This half ring holds the upper vanes of a steam turbine's stator in the casing. Measure from the shaft axis, the joint (y = 0) and the inlet face (z = 0), in mm.

- Vane band inside it: outer radius 474, z = 0 to 72.
- Casing groove: radius 505, from z = −2 to a sealing shoulder at z = 64 that reaches in to radius 491. Stay below z = 84.
- Cover lugs: from x = ±484 outward, z = −2 to 26, undersides at y = 37.5. Shimmed down onto the ring; they lift straight off.
- Lower ring: M10 threads, 23 deep, at x = ±488, z = 45.
- Three 8 mm spacer pins, 10 deep in the inlet face, at radius 489 and 20, 90 and 160 degrees.

Steam at 150 C pushes 17.5 kN toward the shoulder. One eye bolt lifts the closed 180 kg stator, whose centre of mass is at z = 34. Yearly need: 24.

The ring must seal on the shoulder, take the band's thrust and let the lugs out upward. Strip flame-cut from S355 plate, rolled and turned, suits 24 a year and welds well.

The bore is 474.2 mm in radius, 0.2 mm clear of the band, with a V for weld 10 mm deep on both faces. The rim is 500 mm in radius, leaving 5 mm for growth. Its tongue ends at z = 64; inside radius 488 a collar continues to z = 80, so the band is backed over its full width.

Each lug recess starts at x = 481 and y = 30 and runs out through the rim, so no metal of the ring lies above the lug.

Bolt heads sit 40 mm above the joint in 20 mm wide flutes. An M10×60 then has 20 mm of thread in the lower ring, and 9 mm of metal stays under the sealing face. The crown is tapped M10 at z = 34; that eye bolt is rated at 230 kg.

The model, in CadQuery:

```python
"""Upper ring."""

import cadquery as cq

TIP_R = 466
BAND_T = 8
BAND_W = 72
FIT_UP = 0.2
WELD_DEPTH = 10
WELD_BEVEL = 5
RIM_R, RING_H, TONGUE_W, EDGE = 500, 80, 64, 1
RING_BORE_R = TIP_R + BAND_T + FIT_UP
CREST_R, CREST_ROUND, SHOULDER_R = (481, 486), 2, 488  # the shoulder seals on the casing
RECESS_X, RECESS_Y, RECESS_H, RECESS_ROUND = 481, 30, 30, 6  # the cover's lugs hold the ring down here
RECESS_W, RECESS_L = 34, 130  # each recess runs out through the rim, so the lugs pass in and out
BOLT_X = 488
BOLT_Z = 45
BOLT_SEAT = 40
BOLT_ROOM = 20
BOLT_HOLE_D = 11
EYE_D = 10
EYE_DEPTH = 17.5
EYE_Z = 34
CRUSH_R = 489
CRUSH_ANGLES = (20, 90, 160)
CRUSH_D = 8
CRUSH_DEPTH = 10
TAP_RUNOUT = 3
TAP_DRILL = {4: 3.3, 6: 5, 10: 8.5}
SIDES = (1, -1)


def ring_section():
    """The ring's section, with the bevels for the two main welds."""
    points = [
        (RING_BORE_R + WELD_BEVEL, 0),
        (RIM_R, 0),
        (RIM_R, TONGUE_W),
        (SHOULDER_R, TONGUE_W),
        (CREST_R[1], RING_H),
        (CREST_R[0], RING_H),
        (RING_BORE_R + WELD_BEVEL, BAND_W),
        (RING_BORE_R, BAND_W - WELD_DEPTH),
        (RING_BORE_R, WELD_DEPTH),
    ]
    return (
        cq.Sketch()
        .polygon(points + points[:1])
        .vertices(">X")
        .chamfer(EDGE)
        .reset()
        .vertices(">Y")
        .fillet(CREST_ROUND)
        .reset()
    )


def half_ring():
    ring = cq.Workplane("XZ").placeSketch(ring_section()).revolve(180, (0, 0, 0), (0, 1, 0))
    recesses = (
        cq.Workplane("XY")
        .pushPoints([(side * (RECESS_X + RECESS_W / 2), RECESS_Y + RECESS_L / 2) for side in SIDES])
        .rect(RECESS_W, RECESS_L)
        .extrude(RECESS_H)
        .edges("|Z")
        .fillet(RECESS_ROUND)
    )
    crush_holes = (
        cq.Workplane("XY")
        .polarArray(CRUSH_R, CRUSH_ANGLES[0], CRUSH_ANGLES[-1] - CRUSH_ANGLES[0], len(CRUSH_ANGLES))
        .circle(CRUSH_D / 2)
        .extrude(CRUSH_DEPTH)
    )
    return ring.cut(recesses).cut(crush_holes)


bolt_rooms = (
    cq.Workplane("XZ", origin=(0, BOLT_SEAT, 0))
    .pushPoints([(side * (BOLT_X + BOLT_ROOM / 2), BOLT_Z) for side in SIDES])
    .slot2D(2 * BOLT_ROOM, BOLT_ROOM)
    .extrude(-RECESS_L)
)

result = (
    half_ring()
    .cut(bolt_rooms)
    .copyWorkplane(cq.Workplane("XZ"))
    .pushPoints([(side * BOLT_X, BOLT_Z) for side in SIDES])
    .hole(BOLT_HOLE_D, BOLT_SEAT)
    .copyWorkplane(cq.Workplane("ZX", origin=(0, RIM_R, EYE_Z)))
    .pushPoints([(0, 0)])
    .hole(EYE_D, EYE_DEPTH)
    .pushPoints([(0, 0)])
    .hole(TAP_DRILL[EYE_D], EYE_DEPTH + TAP_RUNOUT)
)
```
